- Closes the top of a benchtop laboratory analyzer. It goes on after the front cover and must come off with a screwdriver from the rear only.
- Datum: x from the centre plane, y back from the front cover's rear edge, z up from the bench.
- Front cover: 320 wide, top at z 410. Two pegs, 8.7 mm thick, at x ±100, z 396, point back as far as y 7.
- Front sheet, y 2 to 3.5, top edge z 403: a notch 24 wide round each peg, open at the top, down to z 386.
- Rear panel: outer face y 336, M4 threads at x ±100, z 399.
- Side panels: outer faces x ±160, top edges z 394.5.
- Indoors, 10 to 30 °C, wiped with disinfectant, handled at service.
- 2,000 a year.

With screws allowed only at the rear, the front edge has to hold itself. Two tabs, 20 mm wide, hang from the front flange, each with a 9.2 mm hole for a peg. The cover is lowered 7 mm too far back, where the tabs clear the peg tips by 1 mm, and then slides forward through the notches onto the pegs. Two M4 screws through the rear flange stop it from sliding back.

It is 1 mm DC01 steel, turret punched, bent and powder-coated against wiping. The long sides turn down 15 mm round a 6 mm outer radius and end at z 395, which leaves a 0.5 mm seam above the side panels. The front flange ends at z 404, 1 mm above the front sheet. The rear flange is 17 mm high, to reach past its screws.

Cut edges are brushed to a 0.2 mm chamfer before coating, so that they don't cut the hands that lift the cover.

The part in CadQuery (millimetres):

```python
"""Top cover."""

import math
import cadquery as cq

CLEAR = {2: 2.4, 2.5: 2.9, 3: 3.4, 4: 4.8}

HALF = 160
DEPTH = 337
TOP = 410
SEAM = 395
SKIN = 1
GAP = 0.5
FRAME_Y = 2
REAR_Y = DEPTH - SKIN
FRAME_TOP = 403
TOP_R = 6
EDGE_BREAK = 0.2  # on the cut edges of the outer panels
TOP_SCREWS = [(-100, 399), (100, 399)]
TOP_PEGS = [(-100, 396), (100, 396)]


def flange(y, way, bottom, half):
    """A bend and its leg, with its outside at y; way is the direction into the cover."""
    r = 2 * SKIN
    return (
        cq.Workplane("YZ")
        .moveTo(y, bottom)
        .lineTo(y, TOP - r)
        .tangentArcPoint((y + way * r, TOP), relative=False)
        .lineTo(y + way * 5, TOP)
        .lineTo(y + way * 5, TOP - SKIN)
        .lineTo(y + way * r, TOP - SKIN)
        .tangentArcPoint((y + way * SKIN, TOP - r), relative=False)
        .lineTo(y + way * SKIN, bottom)
        .close()
        .extrude(half, both=True)
    )


def holes(places, d, y):
    return cq.Workplane("XZ", origin=(0, y + 2, 0)).pushPoints(places).circle(d / 2).extrude(6)


def break_edges(sheet, size):
    """Chamfers a bent sheet's outline on both its sides, each cut ending with its edge."""
    rims = [(f, f.Edges()) for f in sheet.Faces()]
    width = size * math.sqrt(2)
    burrs = []
    for edge in sheet.Edges():
        if edge.IsClosed() or edge.Length() < 1.1 * SKIN:  # holes, and corners through the sheet
            continue
        start, middle, end = (edge.positionAt(t) for t in (0, 0.5, 1))
        a, b = (f.normalAt(start) for f, rim in rims if any(edge.isSame(e) for e in rim))
        if a.dot(b) > 0.9:  # a side runs on round each bend
            continue
        if edge.geomType() == "LINE":
            path = cq.Edge.makeLine(start, end)
        else:
            path = cq.Edge.makeThreePointArc(start, middle, end)
        section = cq.Plane(origin=start, xDir=a + b, normal=path.tangentAt(0))
        burrs.append(cq.Workplane(section).rect(width, width).sweep(path).val())
    return sheet.cut(*burrs).clean()


x = HALF - TOP_R
cover = (
    cq.Workplane("XZ", origin=(0, GAP, 0))
    .moveTo(-x, TOP)
    .lineTo(x, TOP)
    .tangentArcPoint((HALF, TOP - TOP_R), relative=False)
    .lineTo(HALF, SEAM)
    .lineTo(HALF - SKIN, SEAM)
    .lineTo(HALF - SKIN, TOP - TOP_R)
    .tangentArcPoint((x, TOP - SKIN), relative=False)
    .lineTo(-x, TOP - SKIN)
    .tangentArcPoint((SKIN - HALF, TOP - TOP_R), relative=False)
    .lineTo(SKIN - HALF, SEAM)
    .lineTo(-HALF, SEAM)
    .lineTo(-HALF, TOP - TOP_R)
    .tangentArcPoint((-x, TOP), relative=False)
    .close()
    .extrude(GAP - DEPTH)
)

# the top stops short at the front and rear, between the side strips
for y0, y1 in ((GAP - 1, FRAME_Y + SKIN), (REAR_Y - SKIN, DEPTH + 1)):
    cover = cover.cut(
        cq.Workplane("XY", origin=(0, (y0 + y1) / 2, TOP)).box(2 * (x - 2), y1 - y0, 4 * SKIN)
    )

cover = cover.union(flange(FRAME_Y - SKIN, 1, FRAME_TOP + 1, x - 5.5))

# two tabs slide forward onto the front cover's pegs
tabs = cq.Workplane("XZ", origin=(0, FRAME_Y, 0)).pushPoints(TOP_PEGS).rect(20, 16).extrude(SKIN)
cover = cover.union(tabs).cut(holes(TOP_PEGS, 9.2, FRAME_Y))

cover = cover.union(flange(DEPTH, -1, TOP - 17, 140))
cover = cover.cut(holes(TOP_SCREWS, CLEAR[4], DEPTH))

result = cq.Workplane(obj=break_edges(cover.val(), EDGE_BREAK))
```
